- Closes the bottom of an upright exhaust silencer and passes its weight to four feet.
- Above: a round shell, 320 mm outside and 1.5 thick, welded on all round.
- Below: four round feet, 25 mm in diameter, welded on at 140 either way from the centre.
- The silencer and the pipes it carries weigh about 27 kg. Allow 3 g for road shocks, and 10 kPa of gas pressure.
- Gas at up to about 500 °C turns round just above it. After each stop, water condenses and collects here.
- Cooling air blows past outside.
- One per generator set, 1,200 a year.

The feet stand 198 from the centre, outside the 160 radius shell, so the base must reach past the shell. A square plate of 334 does that with one cut outline. It leaves 14.5 of edge round each foot for the weld, and 7 round the shell. The corners are rounded by 20.

Stainless 304 stands both the heat and the acid water. Its proof stress falls to about 90 MPa at 500 °C, which sets the thickness. At 3 mm:

- Pressure gives 1.24 x 0.01 x 160² / 3² = 35 MPa in the middle, and up to double at the drain hole.
- A 3 g shock puts 200 N on each foot, 38 outside the shell. Across the 152 wide corner that is about 33 MPa.

A 1.5 mm plate would see four times as much and yield.

A 6 mm hole in the centre drains the water. The plate is laser cut and stays flat, so it needs no folding.

CAD program (FreeCAD, mm):

```python
"""Silencer base."""

import FreeCAD as App
import Part
from FreeCAD import Vector

BRACKET_T = 3
SILENCER_D = 320

size = SILENCER_D + 14
box = Part.makeBox(size, size, BRACKET_T, Vector(-size / 2, -size / 2, 0))
corners = [e for e in box.Edges if e.BoundBox.ZLength > BRACKET_T / 2]
plate = box.makeFillet(20, corners)

hole = Part.makeCylinder(3, BRACKET_T + 2, Vector(0, 0, -1))

result = plate.cut(hole)
Part.show(result)
```
